- Upright pivot under the forearm support of a therapy machine. The support turns on it by 15° each way and is then clamped.
- Datum: z = 0 on the axis of a horizontal hub, 25 mm in diameter.
- The hub has a 12 mm hole across it, in which the pivot is fixed. A 4 mm pin along the hub's axis locks it and must pass through.
- The support's block has a slit 12 mm bore from z = 26.1 to z = 40.6, which clamps the pivot. The block rests at z = 26.1.
- A second 4 mm pin, at right angles to the first and at z = 36.6, limits the swing and keeps the block on. The pivot holds it.
- The pivot must not stand out of hub or block.
- Load: about 25 N m of bending at the hub's surface.
- Indoors, disinfected, in sight. 150 a year.

Bending decides the strength. At the hub's surface the pivot is 12 mm thick: 25,000 N mm / 168 mm³ gives about 150 MPa. Stainless 303 yields near 200 MPa, turns cleanly and needs no coating against disinfectant.

The pin is turned from both ends. Its lower spigot, 11.98 mm, sits closely in the hub and ends 2 mm inside it. The upper one, 11.96 mm, turns in the block's bore until the slit is closed, and ends 0.5 mm below the block's top.

Between them a 15 mm collar runs from z = 12.5 to z = 26.1. It sets the block's height, carries its weight and stiffens the free length.

Two 4 mm holes cross the pin at right angles. The lower one lies on the hub's axis, below the section that bears the full moment. The upper one is near the free end, where little bending is left.

The model, in CadQuery:

```python
"""Pivot pin."""

import math
import cadquery as cq

ARM_Y = 97
BAR_Z = -116
LINK_DIP = 12
TUBE_Z = -88
LINK_HUB_D = 25
KNUCKLE_Z = BAR_Z - ARM_Y * math.tan(math.radians(LINK_DIP))
OUTER_TUBE = (30, 15, 1.2)
BLOCK = (64, 25, 14.5)
STUD_PAD_PROUD = 0.5
BLOCK_TOP = TUBE_Z - OUTER_TUBE[1] / 2 - STUD_PAD_PROUD

PIN_SEAT = BLOCK_TOP - BLOCK[2] - KNUCKLE_Z
CROSS_PIN_DEPTH = 4
PIN_CROSS = PIN_SEAT + BLOCK[2] - CROSS_PIN_DEPTH

root, top = LINK_HUB_D / 2, PIN_SEAT + BLOCK[2] - 0.5
pin = (
    cq.Workplane("XZ")
    .polyline([(0, -10.5), (5.5, -10.5), (5.99, -10), (5.99, root), (7.5, root), (7.5, PIN_SEAT), (5.98, PIN_SEAT), (5.98, top - 0.5), (5.5, top), (0, top)])
    .close()
    .revolve(360, (0, 0), (0, 1))
    .cut(cq.Workplane("XZ", origin=(0, 0, PIN_CROSS)).circle(4 / 2).extrude(6, both=True))
    .cut(cq.Workplane("YZ").circle(4 / 2).extrude(6, both=True))
)

result = pin
```
